The front panel of a small incubator controller needs a facing film that wipes clean and leaves keys, lamps and screws free.

The panel is flat, 58 x 64 mm, with a 0.8 mm radius along its edges. From its middle:
- screw recesses, 7.4 mm across, at (±23, ±26), which stay open for changing the cells;
- key holes, 10.2 mm across, at (-6, ±11);
- eight light pipes with heads 3 mm across, 0.25 mm thick at the rim and 0.35 mm in the middle, lying on the panel at (9, ±11) and at x = 2.5, y = 13.2, 8.8, 4.4, 0, -8.8 and -13.2.

The air is nearly saturated at 37 °C, and gloved fingers press the keys. The run is 200 a year.

Polyester film with an adhesive back stands the damp and lies flat. I make it 0.25 mm thick, the same as the rims of the light pipes' heads, so the rims end flush and there is no step to catch dirt. The middle of each head rises 0.1 mm above the film.

The film is 44 x 53 mm, which keeps its edge on the flat, well inside the panel's rounded border. That size would run over the screw recesses, so each corner is cut away on a 4.8 mm radius about its screw. This leaves 1.1 mm round the recess, and a screwdriver doesn't lift the film.

Key openings match the panel's holes. Lamp openings are 3.1 mm, just over the heads, with 1.3 mm of film between neighbours.

Laser cutting needs no die, which suits 200 a year, and cuts the outline and all ten openings in one pass.

The part in CadQuery (millimetres):

```python
"""Overlay."""

import cadquery as cq

POST_PITCH = (46, 52)
OVERLAY_W, OVERLAY_D, OVERLAY_T, OVERLAY_NOTCH = 44, 53, 0.25, 4.8
KEYS = [(-6, 11), (-6, -11)]
KEY_HOLE = 10.2
LAMP_PITCH, LAMP_ROW, TOP_LAMP_ROW = 4.4, 2.5, 9
RUN_LAMP = (TOP_LAMP_ROW, KEYS[1][1])
RED_LAMPS = [(TOP_LAMP_ROW, KEYS[0][1]), *[(LAMP_ROW, k * LAMP_PITCH) for k in (3, 2, 1, 0, -2, -3)]]  # power, four intervals, two pumps
PIPE_HEAD = 3
POSTS = [(i * POST_PITCH[0] / 2, j * POST_PITCH[1] / 2) for i in (-1, 1) for j in (-1, 1)]
LAMPS = [RUN_LAMP, *RED_LAMPS]

overlay = cq.Workplane("XY").box(OVERLAY_W, OVERLAY_D, OVERLAY_T, centered=(True, True, False))
for places, diameter in ((POSTS, 2 * OVERLAY_NOTCH), (KEYS, KEY_HOLE), (LAMPS, PIPE_HEAD + 0.1)):
    overlay = overlay.faces(">Z").workplane(origin=(0, 0, 0)).pushPoints(places).hole(diameter)

result = overlay
```
